In a prosthetic finger the second joint must bend along with the knuckle. A bar between the fixed knuckle track and the second segment does it. 500 bars a year.

Positions with the finger straight, from the knuckle axis, x along the finger and z to its back:

- Pin on the track: (9.8, 5.0).
- Pin on the second segment: (48.5, -8.3).
- Both are hardened 2 mm m6 dowels, 6 mm long, carried in lugs with 2.1 mm holes on both sides of the bar.
- The slots between the lugs are 1.9 mm wide. Another lever moves 1.1 mm from the finger's middle plane.
- Around the track's pin there is room to a radius of 2.3 mm.
- Pull: 755 N, from 66 N on the fingertip.
- The joints are washed often and oiled now and then.

The pins are 38.7 mm apart along the finger and 13.3 mm across it, so the eyes are 40.9 mm apart. That distance sets the finger's curl, so both eyes are drilled and reamed in one jig after the outline has been cut.

Hard 301 strip, 1.5 mm thick, leaves 0.2 mm on each side in the slots and 0.35 mm to the lever beside it. The shank is straight and 2.6 mm wide: 755 / (2.6 × 1.5) = 194 MPa. The eyes are 4 mm across, which fits the 2.3 mm radius at the track. The weakest section is beside the hole: 755 / ((4 - 1.98) × 1.5) = 250 MPa, well within hard strip.

The holes are 1.98 mm, so the dowels sit tight in the bar and turn in the lugs. Wear is then spread over the lugs' greater length, and the pins cannot wander out.

The part in CadQuery (millimetres):

```python
"""Long link, lying flat: the track's eye is at the origin, the other eye along X, and Z runs through the thickness, across the finger."""

from math import cos, hypot, radians, sin
import cadquery as cq

PROXIMAL_L = 42
TRACK_PIN, MIDDLE_PIN = (11, 27), (10.5, -52)
PIN_PRESS_D = 1.98
LINK_T = 1.5
LINK_EYE_R = 2
LONG_LINK_W = 2.6


def polar(radius, angle, x=0):
    return x + radius * cos(radians(angle)), radius * sin(radians(angle))


def link_length(length, anchor, crank):
    (ax, az), (bx, bz) = polar(*anchor), polar(*crank, length)
    return hypot(bx - ax, bz - az)


LONG_LINK_L = link_length(PROXIMAL_L, TRACK_PIN, MIDDLE_PIN)
eyes = [(0, 0), (LONG_LINK_L, 0)]

shank = cq.Workplane("XY").box(LONG_LINK_L, LONG_LINK_W, LINK_T, centered=(False, True, False))

result = (
    cq.Workplane("XY")
    .pushPoints(eyes)
    .circle(LINK_EYE_R)
    .extrude(LINK_T)
    .union(shank)
    .cut(cq.Workplane("XY").pushPoints(eyes).circle(PIN_PRESS_D / 2).extrude(LINK_T))
)
```
